Design the upper half of a drone's battery case. It also has to keep the 67 g pack in the aircraft, let go under two fingers, and prevent insertion upside down.

Datum: aircraft's middle, x right, y ahead, z up, mm. The PC-ABS lower half meets it at z 28, is 37.2 wide and runs from y 3 to −77.3. Its locating keys rise to z 30. The bay's roof is at z 40.6. The bay's mouth, at y −67.5, has its upper corners cut at 45°, just outside a line through x ±15.4 at z 40.1. Fixed catches stand in the bay with inner faces at x ±22.7 and front faces at y −66.3, up to z 35.5. Behind the mouth, fingers have room out to x ±35 below z 36.9.

Inside: cells up to z 35.9, and an upright board 0.8 thick, front face at y −5, top at z 39.1. Its sockets face forward, centred on z 28: one 13.6 × 5.4 at x 0, and USB-C, 8.9 × 3.2, at x 12.3. Yearly need: 100,000.

Springy latches and drops both point to PC-ABS, which also welds to the lower half. Walls are 0.9 mm, and the top at z 40.1 clears the roof by 0.5 mm.

Both upper edges are cut at 45°, 3.2 mm in from the side, to pass the mouth. Upside down, the square lower edges come up against its cut corners.

A latch stands off each flank: an arm 2.1 mm thick and 7 mm high, free for 13 mm up to its barb. The barb overlaps the catch's front face by 0.7 mm, with 0.3 mm of play. The arm grows from a hollow box 7 mm long, which spreads its moment along the thin wall. Behind the barb the grip flares out to x 28.4, so the fingers that press it also pull the pack.

Ribs hold the board's upper edge. The seam halves both socket windows, so the mould needs no slide.

CAD program (CadQuery, mm):

```python
"""Battery lid. Each latch frees its barb under about 4 N; its grip flares out beyond the flank, so that the fingers that press it also pull the battery."""

import math
import cadquery as cq

COVE = 0.5
BAY_MOUTH_Y = -67.5
PACK = [(18.6, 3, 2), (18.6, -75.4, 2), (13, -77.3, 8)]
PACK_SEAM_Z = 28
PACK_TOP = 40.1
PACK_WALL = 0.9
SHOULDER = 3.2
NOSE_RISE = 1.6
NOSE_RUN = 2.6
PACK_BOARD_Y = -5
PACK_BOARD_T = 0.8
PACK_RIB_X = 15.4
LATCH_FRONT_Y, LATCH_ROOT_Y, LATCH_X, LATCH_T, LATCH_H, CATCH_Y, BARB, BARB_PLAY = -45.8, -52.8, 20.4, 2.1, 7, -66.3, 0.7, 0.3
CATCH_X, GRIP = LATCH_X + LATCH_T + 0.2, [(20.4, -70.4, 0.5), (23.6, -71.2, 1), (27, -73.8, 0.6), (28.4, -72.5, 0.6), (25.4, -69.3, 1.5)]
BLADES = 5
BLADE_PITCH = 2.5
USB_X = 12.3


def whole(half):
    """An outline from its right half."""
    return [*half, *[(-x, y, r) for x, y, r in half[::-1]]]


def prism(corners, z0, z1, draft=0.7, inset=0):
    """An outline of straights and arcs drawn from z0 up to z1, narrowing by its draft. An inset needs a clockwise, convex outline."""
    points = [cq.Vector(x, y) for x, y, _ in corners]
    bends = []
    for k, point in enumerate(points):
        into = (point - points[k - 1]).normalized()
        out = (points[(k + 1) % len(points)] - point).normalized()
        turn = into.getAngle(out)
        inward = cq.Vector((into + out).y, -(into + out).x).normalized()
        point = point + inward * (inset / math.cos(turn / 2))
        radius = corners[k][2] and corners[k][2] - inset
        reach = radius * math.tan(turn / 2)
        bends.append((point - into * reach, point + out * reach, radius))

    last = bends[-1][1]
    profile = cq.Workplane("XY", origin=(0, 0, z0)).moveTo(last.x, last.y)
    for start, end, radius in bends:
        profile = profile.lineTo(start.x, start.y)
        if radius:
            profile = profile.tangentArcPoint((end.x, end.y), relative=False)
    return profile.close().extrude(z1 - z0, taper=draft)


def shoulders():
    """The planes of the battery's two sloping shoulders, by which it enters one way up only."""
    return [cq.Plane((way * (PACK[0][0] - SHOULDER), 0, PACK_TOP), (0, 1, 0), (way, 0, 1)) for way in (1, -1)]


def pack_half(inset=0):
    """The battery case from its seam to its top, or the room in it. Its nose slopes to lead it in."""
    nose = cq.Plane((0, PACK[0][1] - NOSE_RUN, PACK_TOP), (1, 0, 0), (0, NOSE_RISE, NOSE_RUN))
    half = prism(whole(PACK), PACK_SEAM_Z, PACK_TOP - inset, 0.6, inset)
    if not inset:
        half = half.faces(">Z").edges().fillet(1)
    for plane in [nose, *shoulders()]:
        half = half.cut(cq.Workplane(plane).workplane(offset=-inset).rect(200, 200).extrude(50))
    return half


def pack_room():
    """The room in the lid, with its corners rounded, but for those of its mouth."""
    return pack_half(PACK_WALL).edges().filter(lambda e: e.BoundingBox().zmin > PACK_SEAM_Z + 1).fillet(COVE)


def board_ribs(reach):
    """The ribs that hold the protection board's upper edge in a slot: two ahead of it as far as reach, and one behind its middle."""
    ahead, behind = PACK_BOARD_Y + 0.08, PACK_BOARD_Y - PACK_BOARD_T - 0.08
    front = (
        cq.Workplane("XY", origin=(PACK_RIB_X - 1.2, ahead + 4, PACK_TOP))
        .rect(1.1, 8)
        .extrude(PACK_TOP - reach, taper=0.6)
        .mirror("XY", (0, 0, PACK_TOP))
        .mirror("YZ", union=True)
    )
    back = (
        cq.Workplane("XY", origin=(0, behind - 2.5, PACK_TOP))
        .rect(1.2, 5)
        .extrude(PACK_TOP - PACK_SEAM_Z - 0.5, taper=0.6)
        .mirror("XY", (0, 0, PACK_TOP))
    )
    return front.union(back).intersect(pack_half(PACK_WALL / 2))


def socket_window():
    return cq.Workplane("XY", origin=(0, PACK[0][1] - 0.5, PACK_SEAM_Z)).box(BLADES * BLADE_PITCH + 1.2, 2, 5.4)


def usb_window():
    """USB-C, 9.2 x 3.5."""
    return cq.Workplane("XZ", origin=(USB_X, PACK[0][1], PACK_SEAM_Z)).slot2D(9.2, 3.5).extrude(1.5, both=True)


def latch_root():
    """The hollow of the box on which a latch stands; its length spreads the latch's moment along the wall."""
    return (
        cq.Workplane("XY", origin=((PACK[0][0] + LATCH_X) / 2, LATCH_ROOT_Y + 2.8, PACK_SEAM_Z))
        .sketch()
        .rect(LATCH_X - PACK[0][0], 3)
        .vertices()
        .fillet(0.4)
        .finalize()
        .extrude(LATCH_H - 1, taper=0.6)
    )


def at_latch_foot(edge):
    """Whether an edge is one at which a latch meets the flank."""
    centre = edge.Center()
    return abs(abs(centre.x) - side) < 0.2 and LATCH_ROOT_Y - 0.1 < centre.y < LATCH_FRONT_Y and PACK_SEAM_Z + 1 < centre.z < PACK_SEAM_Z + LATCH_H + 0.5


side, outer = PACK[0][0], LATCH_X + LATCH_T
latch = [(side - 0.5, LATCH_FRONT_Y, 0), (side - 0.5, LATCH_ROOT_Y, 0), (LATCH_X, LATCH_ROOT_Y, 0.6), *GRIP, (outer, BAY_MOUTH_Y - 1.1, 1),
         (outer, CATCH_Y + BARB_PLAY, 0.3), (CATCH_X + BARB, CATCH_Y + BARB_PLAY, 0), (CATCH_X + BARB, CATCH_Y + 0.9, 0), (outer, CATCH_Y + 3.2, 1), (outer, LATCH_FRONT_Y - 2.4, 1)]
latches = prism(latch, PACK_SEAM_Z, PACK_SEAM_Z + LATCH_H, 0.6).mirror("YZ", union=True)

lid = pack_half().union(latches)
lid = lid.edges().filter(at_latch_foot).fillet(COVE)
lid = (
    lid.cut(pack_room())
    .cut(socket_window())
    .cut(usb_window())
    .cut(latch_root().mirror("YZ", union=True))
    .union(board_ribs(PACK_SEAM_Z + 5))
)

result = lid
```
